Control panel for a site machine, 300 a year. It is welded to the front of a flat steel cover, over a window 348 wide and 115 high, with flat cover sheet for at least 20 mm round it, except at a hasp, screwed on after welding, whose top edge lies 9.6 mm below the window.

It carries:
- six 22 mm buttons and lamps to IEC 60947-5-1, with 29 mm bezels, 44 deep behind the panel's face
- a 16 A inlet: flange 66 × 80, barrel 34, M4 screws at 54 × 68
- a breaker: flange 86 × 58, body 54 × 44, M4 screws 74 apart
- an M4 earth screw

Power units inside begin 50 mm behind the cover's front face, and the buttons' wires have to turn in between. Operators wear gloves. Splashing mortar must not get in at the edges, and people tug at the mains plug.

Mounted flush, the buttons would leave only 6 mm for their wires. The panel therefore stands 12 mm proud, which makes it 18.

That makes it a shallow tray: 1.9 mm DC01, laser cut, with four sides folded back and the corners welded shut against splashes. The folds also stiffen the face where the plug is pulled. At 362 by 133 mm its edge lands on the cover outside the window, where it can be welded all round. The lower edge ends 6.6 mm below the window, which leaves 3 mm above the hasp for a 2 mm weld. A panel 2 mm taller at the bottom would leave only 1 mm, and the hasp would ride on the weld.

Six 22.3 mm holes stand 42 mm apart, so the bezels have 13 mm between them for gloved fingers. The inlet takes the left end through a 36 mm hole. The breaker goes below the buttons, in a 57 by 46 mm cut-out, with 6.5 mm from its flange to the bezels. The sheet is too thin for M4 threads, so the flange screws get 6 mm holes for rivet nuts. A 4.5 mm hole takes the earth screw.

The model, in FreeCAD:

```python
"""Control panel."""

import FreeCAD as App
import Part
from FreeCAD import Vector

T19 = 1.9
CLEAR = {3: 3.4, 4: 4.5, 5: 5.5, 6: 6.6, 8: 9, 10: 11}
RIVET_HOLE = {4: 6, 5: 7, 6: 9}
LOW_RAIL = 230
PANEL_X, PANEL_Z, PANEL_PROUD = (-246, 116), (240, 373), 12  # leaves 3 above the hasp for the weld
BUTTONS = [(-156 + 42 * k, 326) for k in range(6)]
BUTTON_HOLE = 22.3  # IEC 60947-5-1
INLET_AT, INLET_SCREWS = (-208, 307), [(x, z) for x in (-27, 27) for z in (-34, 34)]  # IEC 60309, 16 A
PANEL_EARTH = (-150, 268)
BREAKER_AT, BREAKER_SCREWS = (-71, 276), [(-37, 0), (37, 0)]


def shifted(points, by, sign=1):
    return [(p[0] + sign * by[0], p[1] + sign * by[1]) for p in points]


def seen_from(datum, points):
    return shifted(points, datum, -1)


def holes(d, span, points):
    """Cutters along y, at points (x, z)."""
    return [Part.makeCylinder(d / 2, span[1] - span[0], Vector(x, span[0], z), Vector(0, 1, 0)) for x, z in points]


def face(points):
    return Part.Face(Part.makePolygon(points + points[:1]))


def flange(a, b, t, shape):
    """Bends a flange up, towards +y, off the edge a-b of a panel that lies to the left of it. shape: its corners (outward, along)."""
    up = Vector(0, 1, 0)
    along = (b - a).normalize()
    out = along.cross(up)
    radius = t
    bend = face([a, b, b + up * t, a + up * t]).revolve(a + up * (t + radius), along * -1, 90)
    corner = a + (out + up) * (t + radius)
    wall = face([corner + up * u + along * v for u, v in shape]).extrude(out * -t)
    return [bend, wall]


def pan(x, z, deep, t):
    """A tray folded up on four sides, whose walls meet at the corners for welding; x, z and deep are outside sizes."""
    (x0, x1), (z0, z1) = ((low + 2 * t, high - 2 * t) for low, high in (x, z))
    wall, lap = deep - 2 * t, t + 0.3
    parts = [
        Part.makeBox(x1 - x0 - 1, t, z1 - z0, Vector(x0 + 0.5, 0, z0)),
        Part.makeBox(x1 - x0, t, z1 - z0 - 1, Vector(x0, 0, z0 + 0.5)),
    ]
    for a, b in (
        (Vector(x0, 0, z0 + 0.5), Vector(x0, 0, z1 - 0.5)),
        (Vector(x0 + 0.5, 0, z1), Vector(x1 - 0.5, 0, z1)),
        (Vector(x1, 0, z1 - 0.5), Vector(x1, 0, z0 + 0.5)),
        (Vector(x1 - 0.5, 0, z0), Vector(x0 + 0.5, 0, z0)),
    ):
        long = (b - a).Length
        parts += flange(a, b, t, [(0, 0), (1, -lap), (wall, -lap), (wall, long + lap), (1, long + lap), (0, long)])
    return parts[0].multiFuse(parts[1:]).removeSplitter()


def make_control_panel():  # welded to the cover all round, and its four corners welded shut
    datum, span = (0, LOW_RAIL), (0, T19)
    part = pan(PANEL_X, [z - LOW_RAIL for z in PANEL_Z], PANEL_PROUD, T19)
    cutters = holes(BUTTON_HOLE, span, seen_from(datum, BUTTONS))
    cutters += holes(36, span, seen_from(datum, [INLET_AT]))
    x, z = seen_from(datum, [BREAKER_AT])[0]
    opening = Part.makeBox(57, T19, 46, Vector(x - 57 / 2, 0, z - 46 / 2))
    cutters.append(opening.makeFillet(1, [e for e in opening.Edges if abs(e.Length - T19) < 0.001]))
    cutters += holes(CLEAR[4], span, seen_from(datum, [PANEL_EARTH]))
    cutters += holes(RIVET_HOLE[4], span, seen_from(datum, shifted(INLET_SCREWS, INLET_AT) + shifted(BREAKER_SCREWS, BREAKER_AT)))
    return part.cut(cutters)


result = make_control_panel()
Part.show(result)
```
